A resin line on a moving bridge must turn back on itself where two cable chains meet. A hose there would be bent too tightly, so a rigid piece joins the two hoses.

Datum: the centre of the first mouth; x right, y rear, z up, in mm.

- First mouth at (0, 0, 0), opening to the rear.
- Second mouth at (-118.5, 238, 43.2), opening to the left.
- Both take cutting-ring hose ends ISO 8434-1, 12L; each nut covers the last 15 mm and needs a straight, round end.
- Support: an upright stainless plate whose right face is at x -66.5, from y 53 to 101, its top at z 51.
- Resin: 12 cc/s at 5 Pa·s, 35 bar at most, losing no more than 2 bar here.
- It shakes with a bridge that moves at 500 mm/s.

One per machine, 120 a year.

The hose ends fix the outside diameter at 12 mm. I choose seamless 304 tube with a 1.5 mm wall, which leaves a bore of 9 mm. At 35 bar the hoop stress is 3.5·10.5/(2·1.5) = 12 MPa. Resin at 12 cc/s loses 3.7 bar per metre, so 1.7 bar over the pipe's 454 mm.

The line leaves the first mouth forward, climbs across to the support, runs straight back along it, and turns left to the second mouth. That takes three bends of 90 degrees, all of radius 25 mm, about twice the diameter, so one bending tool makes them all.

Each end keeps 33 mm straight. The nut covers 15 mm of it, so the cutting ring bites on round tube, clear of the bend.

The long run has its axis 6 mm from the support's face. The tube therefore touches the plate over its full 48 mm and is welded there, which takes the shaking off the hose ends.

The part in OpenSCAD (millimetres):

```openscad
// Large return pipe.

$fn = 96;

PLATE_3 = 3.04;
LINK = 60;
CHAIN_H = 48;
Y_CHAIN_X = 976.5;
TROUGH_Z = 726;
Y_BEND_Y = 995;
SHELF_Z = TROUGH_Z + LINK / sin(15);
X_CHAIN_Y = 1074;
CHAIN_TRAY_Z = 1016;
HOSE_RUN_Z = -4;
RESIN_PIPE = 12;
PIPE_WALL = 1.5;
PIPE_BEND = 25;
PIPE_LEAD = 58;
PIPE_START = [25, -55, 11];  // from the Y chain's mouth
PIPE_END = 44;               // behind the X chain's middle
PIPE_STAY_AT = 935;
BEND_STEPS = 48;

// A return pipe's line: on from the Y chain, across to the support, back along it, and toward the X chain.
start = [Y_CHAIN_X, Y_BEND_Y - LINK, SHELF_Z + CHAIN_H / 2] + PIPE_START;
leg = PIPE_STAY_AT - PLATE_3 / 2 + (PLATE_3 + RESIN_PIPE) / 2;
front = start[1] - PIPE_LEAD;
rear = X_CHAIN_Y + PIPE_END;
z = CHAIN_TRAY_Z + CHAIN_H / 2 + HOSE_RUN_Z;
pipe_corners = [
    start,
    [start[0], front, start[2]],
    [leg, front, z],
    [leg, rear, z],
    [leg - PIPE_LEAD, rear, z]
];

corners = [for (corner = pipe_corners) corner - start];
last = len(corners) - 1;
directions = [for (i = [0 : last - 1])
    (corners[i + 1] - corners[i]) / norm(corners[i + 1] - corners[i])];

// Turns w, which is square to d, by angle t from d toward e.
function turn(w, d, e, t) =
    let (n = cross(d, e))
    (w * n) * n + (w * e) * (cos(t) * e - sin(t) * d);

// Circle of radius r around the pipe's line, square to straight i.
function section(r, i) = i == 0
    ? [for (k = [0 : $fn - 1]) r * [cos(360 * k / $fn), 0, sin(360 * k / $fn)]]
    : [for (w = section(r, i - 1)) turn(w, directions[i - 1], directions[i], 90)];

// Circles from one end of the pipe to the other; every corner is a right angle.
function rings(r) = [
    [for (w = section(r, 0)) corners[0] + w],
    for (i = [1 : last - 1])
        let (
            d = directions[i - 1],
            e = directions[i],
            centre = corners[i] + PIPE_BEND * (e - d),
            ring = section(r, i - 1)
        )
        for (j = [0 : BEND_STEPS])
            let (
                t = 90 * j / BEND_STEPS,
                middle = centre + PIPE_BEND * (sin(t) * d - cos(t) * e)
            )
            [for (w = ring) middle + turn(w, d, e, t)],
    [for (w = section(r, last - 1)) corners[last] + w]
];

module pipe() {
    outer = rings(RESIN_PIPE / 2);
    inner = rings(RESIN_PIPE / 2 - PIPE_WALL);
    // Out along the outside and back through the bore.
    skin = concat(outer, [for (j = [len(inner) - 1 : -1 : 0]) inner[j]]);
    count = len(skin);

    polyhedron(
        points = [for (ring = skin) for (p = ring) p],
        faces = [
            for (j = [0 : count - 1])
                for (k = [0 : $fn - 1])
                    let (
                        a = j * $fn,
                        b = ((j + 1) % count) * $fn,
                        m = (k + 1) % $fn
                    )
                    for (face = [[a + k, b + k, b + m], [a + k, b + m, a + m]])
                        face
        ],
        convexity = 8
    );
}

pipe();
```
